An exoskeleton's power board, which shares out 48 V and up to 30 A, needs one case a year on the aluminium plate behind the pilot's waist, indoors. From the case's middle, with y up, the plate has M3 threads at (±46, ±39); a lid 102 × 88 mm, with 8 mm screw posts over those threads, closes the case 30 mm from the plate, and a neighbouring case begins at x -52. The board is 84 × 74 × 1.6 mm, with 3.2 mm holes at (±37, 31) and (±37, -10) and solder joints beneath, and all but two pairs of its leads, up to 6 mm thick, leave over its lower edge between x -35 and 35, within 10 mm of its upper face.

The 48 V solder joints must stay off the aluminium plate, so the case has a closed 3 mm floor of PA12 and holds the board 7 mm above it on four bosses. Their 2.3 mm holes take tapping screws, which saves inserts. The holes are 9 mm deep and leave only 1 mm of floor beneath them, so the screws are 2.9 × 9.5 mm and no longer: through the 1.6 mm board they reach 7.9 mm down, while a 13 mm screw would pierce the floor and touch the plate.

The outline matches the lid, 102 × 88 mm, and leaves 1 mm to the neighbouring case. Four 8 mm posts run the full 30 mm height, in line with the lid's. One long M3 screw through each clamps lid and case to the plate, so the 2.5 mm walls carry no screw load.

The lower wall has a 78 × 12 mm opening that starts level with the board's underside, so these leads go straight out and the board can be wired in place. Sintering forms posts, bosses and opening in one piece without tooling.

The model, in OpenSCAD:

```openscad
// Power case.

$fn = 96;
eps = 0.01;

clear_3 = 3.4;

box_size = [102, 88, 30];
box_posts = pair(46, [39, -39]);
case_wall = 2.5;
case_floor = 3;
power_holes = pair(37, [31, -10]);
power_z = 10;

post_d = 8;
screw = 2.9;
window = [78, 12];

function pair(x, ys) = [for (y = ys, s = [-1, 1]) [s * x, y]];

module at(points) {
    for (p = points) translate(p) children();
}

module rect(w, h, r) {
    offset(r) square([w - 2 * r, h - 2 * r], center = true);
}

// An open case with a hollow post at each of the given points.
module tray(size, post_points, post_d, floor = case_floor) {
    w = size[0];
    h = size[1];
    depth = size[2];
    difference() {
        union() {
            difference() {
                linear_extrude(depth) rect(w, h, 4);
                translate([0, 0, floor])
                    linear_extrude(depth - floor + eps)
                        rect(w - 2 * case_wall, h - 2 * case_wall, 2);
            }
            at(post_points) cylinder(d = post_d, h = depth);
        }
        at(post_points)
            translate([0, 0, -eps]) cylinder(d = clear_3, h = depth + 2 * eps);
    }
}

difference() {
    union() {
        tray(box_size, box_posts, post_d);
        at(power_holes)
            translate([0, 0, case_floor - eps])
                cylinder(d = 2.4 * screw, h = power_z - case_floor + eps);
    }

    // blind screw holes, down to 1 above the underside
    at(power_holes)
        translate([0, 0, 1]) cylinder(d = 0.8 * screw, h = power_z - 1 + eps);

    // window in the front wall
    translate([-window[0] / 2, -box_size[1] / 2 - eps, power_z])
        cube([window[0], case_wall + 2 * eps, window[1]]);
}
```
